The head of a strap tensioner swings on a pivot, and a spring must press its feed wheel on to the strap. Datum: the pivot axis, seen from the lever's side; angles are up from forward.

The wheel touches the strap 15 mm ahead of the axis and needs 100 N or more there to start biting. To open, the head turns 11° anticlockwise against the spring, and the hand should hardly notice.

Round the axis the base has a spigot of 18 mm diameter, with 13 mm between the base's wall and the moving cheek. The base offers a flat seat behind and below, sloping up to the front at 25° and passing 13.6 mm from the axis. The head offers one above, at 67°, passing 12.6 mm ahead of the axis.

The tool is opened twice for every strap, outdoors. We build 3,000 a year.

A torsion spring fits straight round the spigot and pushes on both seats without further parts. I use 2.8 mm spring steel wire, coiled to a mean diameter of 22.4 mm. That leaves 19.6 mm inside, or 0.8 mm all round the spigot, which matters because the coil tightens as the head opens. About 3.1 turns take 11.8 mm of the 13 mm.

As fitted, the legs lie at 28° and 67°, 20 and 22 mm long. The 3° between the first leg and its seat lets it bear at the tip.

Fitting winds the spring up by 45°. That gives 206,000 × 2.8⁴ × 0.785 / (64 × 22.4 × 3.1) = 2.2 Nm, or about 145 N at the wheel. Opening adds 11° and brings it to 2.8 Nm, so the effort rises by only a quarter. The wire then sees about 1,290 MPa in bending, roughly two thirds of the strength of hard-drawn wire this size. It is stress relieved after coiling.

The model, in FreeCAD:

```python
"""Frame spring."""

import math

import FreeCAD as App
import Part
from FreeCAD import Vector


def polar(radius, angle):
    return Vector(
        radius * math.cos(math.radians(angle)), radius * math.sin(math.radians(angle)), 0
    )


diameter = 2.8
radius = 11.2
pitch = 2.9
turns = 3
enters = 28
leaves = 67
first_leg = 20
last_leg = 22

coil_angle = 360 * turns + leaves - enters

coil = Part.makeHelix(pitch, pitch * coil_angle / 360, radius).Edges[0]
start, end = [vertex.Point for vertex in coil.Vertexes]
path = Part.Wire(
    [
        Part.LineSegment(start - Vector(0, first_leg, 0), start).toShape(),
        coil,
        Part.LineSegment(end, end + polar(last_leg, 90 + coil_angle)).toShape(),
    ]
)

profile = Part.Wire(
    Part.Circle(Vector(radius, -first_leg, 0), Vector(0, 1, 0), diameter / 2).toShape()
)
result = path.makePipeShell([profile], True, False, 0)
result = result.rotated(Vector(0, 0, 0), Vector(0, 0, 1), enters - 90)
Part.show(result)
```
